Your part joins motor, gear unit and seal of a robot's last axis, in front of the wrist housing. Datum: the housing's front face, z outward.

- **Housing:** the face is the end of a Ø71.9 spigot, 3 mm high, with eight M3 threads on Ø64.
- **Motor:** 40 mm square, behind z = 0, with a Ø30 pilot 2.5 high and four M3 screws on Ø46 that come from behind.
- **Gear unit:** its case seats at z = 16, has a Ø72 flange 10 thick and a Ø48 boss reaching 6 further back. Screws pass through it into the housing.
- **Tool flange:** a Ø50 rim turns in a 50 x 72 x 7 shaft seal; its front is at z = 56.
- A set screw on the motor's coupling, at z = 6.5, must be reached from the side.

The whole wrist swings between cheeks 84 mm apart. Peak torque is 33 N m. Spatter and splashes. 300 a year.

Three things must share one axis: motor, gear unit and seal. A ring turned from 6061 bar gives all their seats, and it is light at the end of the arm.

Outside it is Ø80, which leaves 2 mm to each cheek. One Ø72 bore from z = 16 to 48 takes both the gear unit's flange and the seal, with a 4 mm wall round it that tapers to 2 mm at the front. Behind it a Ø50 recess makes room for the boss, and a 6 mm web carries the motor's pilot and its tapped M3 holes.

Eight clearance holes let the gear unit's screws run through to the housing, so one set clamps unit and collar together. A lip fits over the housing's spigot. It is 2.7 mm long against 3 mm, so it stays 0.3 mm clear and the collar bears on the screwed face alone.

A Ø4 hole in the side leads a key to the set screw; a rubber bung then shuts it against splashes. Flange sealant on the screwed face closes the joint with the housing. A shallow notch on the same side marks the axis's zero.

The model, in CadQuery:

```python
"""Collar."""

import math
import cadquery as cq


def bevelled(profile):
    """A profile of (radius, z) with each corner that has a third number chamfered by it."""
    points = []
    for k, (r, z, *size) in enumerate(profile):
        for other in (profile[k - 1], profile[(k + 1) % len(profile)]) if size else ():
            share = size[0] / math.dist((r, z), other[:2])
            points.append((r + (other[0] - r) * share, z + (other[1] - z) * share))
        points += [] if size else [(r, z)]
    return points


LEAD = 0.5  # lead-in chamfer
NOTCH_W = 5
ZERO_PIN = 4
MOTOR_PILOT, MOTOR_CIRCLE, MOTOR_SCREW = 30, 46, 3  # 100 W, axis 6
UNIT_FLANGE, UNIT_CIRCLE, UNIT_CLEAR = 72, 64, 3.4  # size 17
WRIST_SPIGOT = 72
COLLAR_D, COLLAR_LENGTH, COLLAR_SEAT, COLLAR_WEB, FLANGE_SET_Z = 80, 48, 16, 6, 6.5
COLLAR_LIP = 2.7  # it stops 0.3 short of the housing's shoulder, so the collar bears on the screwed face alone
COLLAR = [
    (MOTOR_PILOT / 2, 0, 0.3),
    (WRIST_SPIGOT / 2, 0),
    (WRIST_SPIGOT / 2, -COLLAR_LIP, 0.3),
    (COLLAR_D / 2, -COLLAR_LIP, LEAD),
    (COLLAR_D / 2, 34),
    (38, COLLAR_LENGTH, 0.3),
    (UNIT_FLANGE / 2, COLLAR_LENGTH, LEAD),
    (UNIT_FLANGE / 2, COLLAR_SEAT),
    (25, COLLAR_SEAT, LEAD),
    (25, COLLAR_WEB),
    (MOTOR_PILOT / 2, COLLAR_WEB),
]

collar = cq.Workplane("XZ").polyline(bevelled(COLLAR)).close().revolve(360, (0, 0, 0), (0, 1, 0))

# A thread is drawn at its major diameter.
motor_screws = cq.Workplane("XY").polarArray(MOTOR_CIRCLE / 2, 45, 360, 4).circle(MOTOR_SCREW / 2).extrude(COLLAR_WEB)
unit_screws = cq.Workplane("XY").polarArray(UNIT_CIRCLE / 2, 22.5, 360, 8).circle(UNIT_CLEAR / 2).extrude(COLLAR_SEAT)
key_access = cq.Workplane("XZ", origin=(0, -COLLAR_D / 2, FLANGE_SET_Z)).circle(ZERO_PIN / 2).extrude(-26)
zero_notch = cq.Workplane("XZ", origin=(0, 2 - COLLAR_D / 2, 30)).slot2D(20, NOTCH_W, 90).extrude(2)

result = collar.cut(motor_screws).cut(unit_screws).cut(key_access).cut(zero_notch)
```
